A dial indicator's spindle needs an upper guide that also stops it at both ends of its 1.3 mm stroke. Heights are above the dial's centre, on the spindle's axis.

- Spindle: 3.994 mm, top at 33.5 mm at rest. A 5 mm screw head on it must land on the bush there.
- Inward stop: a 1.6 mm cross pin, standing out of the spindle on one side, centred at 16.9 mm at rest.
- A spring's hook loops over that pin 3.7 mm from the axis and stands 0.3 mm above it. The bush must not strike it.
- Case: aluminium, 7 mm bore from 20 mm to a 10 mm spot face at 25.5 mm.
- Dust cap: 8.2 mm outside, M6 x 0.5 inside for 8 mm, its rim at 26.5 mm.
- The cross pin may push up with 100 N.
- The lower guide is lapped in line with this one.
- Yearly need: 8,000.

The stops fix both ends. The pin's upper edge rests at 17.7 mm, so the bush starts at 19.0 mm for a stroke of 1.3 mm, and it ends at 33.5 mm under the screw head. The lower end is a 5.6 mm nose, 0.6 mm long: it meets the pin close to the spindle and passes inside the spring's hook.

Guiding is left to a 4 mm land in the top 5 mm. Below it the bore is 4.2 mm, so the press fit cannot squeeze the spindle.

The 7.025 mm shank bears over 5.3 mm, or 117 mm². Against 100 N it needs 9 MPa at a friction of 0.1, far less than its 0.025 mm of interference gives. An 8.2 mm collar seats on the spot face and matches the cap. Above it runs the M6 x 0.5 thread, with a relief so that the cap closes on the collar.

The bush is 303 stainless, turned, ground on the shank and honed in the land.

The part in OpenSCAD (millimetres):

```openscad
// Guide bush.

$fn = 96;

FIRM_PRESS = 0.025;
RELIEF_W = 1;
RELIEF_DEPTH = 0.35;
SEAT_D = 7;
SPOT_HEIGHT = 25.5;
SPINDLE_D = 4;
// the bush guides the spindle at its top end only, clear of the press seat
LAND = 5;
FREE_BORE = 4.2;
SPINDLE_TOP = 33.5;
CAP_D = 8.2;
BUSH_END = 19;
BUSH_COLLAR = 26.5;
CAP_THREAD = 6;
// the bush's nose meets the stop pin inside the spring's hook
STOP_D = 5.6;
STOP_LENGTH = 0.6;
SHANK_R = (SEAT_D + FIRM_PRESS) / 2;
BUSH_PROFILE = [
    [SPINDLE_D / 2, SPINDLE_TOP],
    [CAP_THREAD / 2 - RELIEF_DEPTH, SPINDLE_TOP],
    [CAP_THREAD / 2, SPINDLE_TOP - RELIEF_DEPTH],
    [CAP_THREAD / 2, BUSH_COLLAR],
    [CAP_D / 2, BUSH_COLLAR],
    [CAP_D / 2, SPOT_HEIGHT],
    [SHANK_R, SPOT_HEIGHT],
    [SHANK_R, BUSH_END + 2 * STOP_LENGTH],
    [SHANK_R - 0.2, BUSH_END + STOP_LENGTH],
    [STOP_D / 2, BUSH_END + STOP_LENGTH],
    [STOP_D / 2, BUSH_END],
    [FREE_BORE / 2, BUSH_END],
    [FREE_BORE / 2, SPINDLE_TOP - LAND - 0.1],
    [SPINDLE_D / 2, SPINDLE_TOP - LAND]
];
eps = 0.01;

// half section of a groove in a shaft of diameter d
module groove(d, depth, start, width) {
    translate([d / 2 - depth, start])
        square([depth + eps, width]);
}

module bush() {
    rotate_extrude()
        difference() {
            polygon(BUSH_PROFILE);
            groove(CAP_THREAD, RELIEF_DEPTH, BUSH_COLLAR, RELIEF_W);
        }
}

bush();
```
